A site robot's chassis has two parallel steel box beams, one above the other, each 100 mm wide with 3 mm walls. Design the post that joins them near each end: the upper beam's underside is the datum, and the lower beam's top face lies 130 mm below it. One of the two posts also anchors the steering cylinder, through a 12 mm thick bracket welded to its side 59 mm below the datum and 50 mm from the beams' centreline; the cylinder pushes or pulls lengthwise with up to 3 kN, 130 mm from that centreline. The frame works outdoors in wet concrete, and 400 posts are needed a year.

The cylinder's offset decides this post, because it twists it: 3 kN × 130 mm = 390 N m. A closed section suits that. I take 100 × 40 × 3 box tube in S235, sawn square to 130 mm. If one end took all the twist, the shear stress would be 390,000/(2 × 97 × 37 × 3) = 18 MPa. A 100 × 12 mm flat plate would be heavier and see about 88 MPa.

The tube stands with its 100 mm side across the beams, so its side walls line up with theirs and load passes from wall to wall. Its 40 mm side gives the steering bracket a flat root to weld to. The beams close both ends once it is welded in, and it is powder coated with the chassis. It has no holes, so the same piece serves at both ends.

CAD program (FreeCAD, mm):

```python
"""Keel post, upright about its middle: x runs across the beams, and the upper beam's underside lies at z = 65."""

import FreeCAD as App
import Part
from FreeCAD import Vector

TUBE, WIDE_TUBE, TUBE_WALL, TUBE_CORNER = 40, 100, 3, 5  # box tube 100 x 40 x 3
ARM_GAP = 130


def rounded_bar(width, height, length, corner):
    bar = Part.makeBox(width, height, length, Vector(-width / 2, -height / 2, -length / 2))
    upright = [e for e in bar.Edges if e.BoundBox.ZLength > length / 2]
    return bar.makeFillet(corner, upright)


def box_tube(width, height, length, wall=TUBE_WALL, corner=TUBE_CORNER):
    outer = rounded_bar(width, height, length, corner)
    inner = rounded_bar(width - 2 * wall, height - 2 * wall, length, corner - wall)
    return outer.cut(inner)


tube = box_tube(WIDE_TUBE, TUBE, ARM_GAP)

result = tube
Part.show(result)
```
